Job: turn the steering gear of a three-wheeled floor robot from its gearmotor.

Axial positions are measured down from the motor shaft's shoulder.
- Steering gear: 88 teeth, module 2.5, 20° pressure angle, steel, faces at 2 and 22 mm. Its axis is 137.5 mm from the motor's.
- Motor shaft: 16 mm diameter below a 20 mm shoulder, ending at 23.5 mm, with an M6 thread in its end and a 5 × 5 × 20 mm parallel key from 1.5 to 21.5 mm, which has round ends and stands 2 mm out of the shaft.
- Torque at the steering gear: 110 N·m rated, 220 N·m peak, both ways, at up to 75°/s.
- Total backlash about 0.3 mm, as the centre distance is set by a dowel and not adjusted.
- Greased and guarded, in damp air above a wet floor.
- Must come off downwards for replacement.
- 200 a year.

Centre distance and module leave 22 teeth: 2 × 137.5/2.5 − 88. That gives 4:1, and 22 teeth need no profile shift against undercut.

At 220 N·m the tooth force is 220/0.110 = 2000 N. Over the gear's 20 mm face, with a form factor of about 0.33, bending is 2000/(20 × 2.5 × 0.33) = 121 MPa. C45 carries that without hardening. The tooth flanks are worked hardest: their contact pressure is 190 × 2.49 × √(2000/(20 × 55) × 5/4) = 713 MPa at peak and 504 MPa at rated torque, and unhardened C45 stands about 550 MPa lastingly. So they last at rated torque with little to spare, and frequent peaks would pit them. The blank is turned, reamed, broached and hobbed, then zinc plated against the damp.

The pinion is 24 mm wide. It overlaps the gear by 2 mm at each face, and stands 0.5 mm past the shaft's end, so a washer and screw clamp it against the shoulder. On the keyway's flank, 6900 N on 2 × 15 mm is 230 MPa, at peak torque only. The teeth are thinned by 0.15 mm, half of the backlash, with the same left to the gear. There is no hub, so the pinion comes straight down off the shaft.

The keyway is 5 P9, measured after plating, because the torque reverses. A sliding fit, 5.05 mm wide, would leave the key 0.05 mm of play, which is 0.05 × 27.5/9 = 0.15 mm at the teeth and makes the backlash 0.45 mm, and the key would hammer at each reversal. P9 grips most keys; the thinnest that h9 allows has 0.018 mm of play, or 0.055 mm at the teeth. A threaded rod in the shaft's end, with a nut, draws the pinion on, and a puller draws it off.

The part in build123d (millimetres):

```python
"""Steering pinion. z runs up from its lower face; the motor shaft's shoulder is at z = 24."""

import math
from build123d import *

Z = Vector(0, 0, 1)
SIDES = (-1, 1)
UP = (Align.CENTER, Align.CENTER, Align.MIN)
CUT = Mode.SUBTRACT
MODULE = 2.5
PINION_TEETH = 22
GEAR_T = 20
TOOTH_PLAY = 0.15
PINION_BORE = 16
KEYWAY = 5  # P9 after plating: the torque reverses, so the key must have no play
KEYWAY_DEPTH = 2.3


def lifted(places, by):
    return [place * Pos(0, 0, by) for place in places]


def both(value):
    return -value, value


def block(x0, x1, y0, y1, z0, z1, mode=Mode.ADD):
    with Locations(((x0 + x1) / 2, (y0 + y1) / 2, (z0 + z1) / 2)):
        Box(abs(x1 - x0), abs(y1 - y0), abs(z1 - z0), mode=mode)


def rod(d, z0, z1, places=(Pos(),), mode=Mode.ADD):
    with Locations(*lifted(places, min(z0, z1))):
        Cylinder(d / 2, abs(z1 - z0), align=UP, mode=mode)


def gear_outline(teeth):
    """Involute teeth of 20 degrees, the first on +x."""
    pitch = MODULE * teeth / 2
    base, root, tip = pitch * math.cos(math.radians(20)), pitch - 1.25 * MODULE, pitch + MODULE
    roll = lambda r: math.tan(a := math.acos(min(base / r, 1))) - a
    half = lambda r: (math.pi * MODULE / 2 - TOOTH_PLAY) / (2 * pitch) + roll(pitch) - roll(r)
    spot = lambda k, side, r: Vector(r, 0).rotate(Axis.Z, 360 * k / teeth + side * math.degrees(half(r)))
    low, edges = max(base, root), []
    for k in range(teeth):
        for side in SIDES:
            edges.append(Edge.make_three_point_arc(*(spot(k, side, r) for r in (low, 0.6 * low + 0.4 * tip, tip))))
            if low > root:
                edges.append(Edge.make_line(spot(k, side, root), spot(k, side, low)))
        edges += [Edge.make_line(spot(k, -1, tip), spot(k, 1, tip)), Edge.make_line(spot(k, 1, root), spot(k + 1, -1, root))]
    return Face(Wire(edges))


def keyed_bore(d, z0, z1):
    """A bore with its keyway."""
    rod(d, z0, z1, mode=CUT)
    block(0, d / 2 + KEYWAY_DEPTH, *both(KEYWAY / 2), z0, z1, CUT)


with BuildPart() as pinion:
    extrude(gear_outline(PINION_TEETH), amount=GEAR_T + 4, dir=Z)
    keyed_bore(PINION_BORE, 0, GEAR_T + 4)

result = pinion.part
```
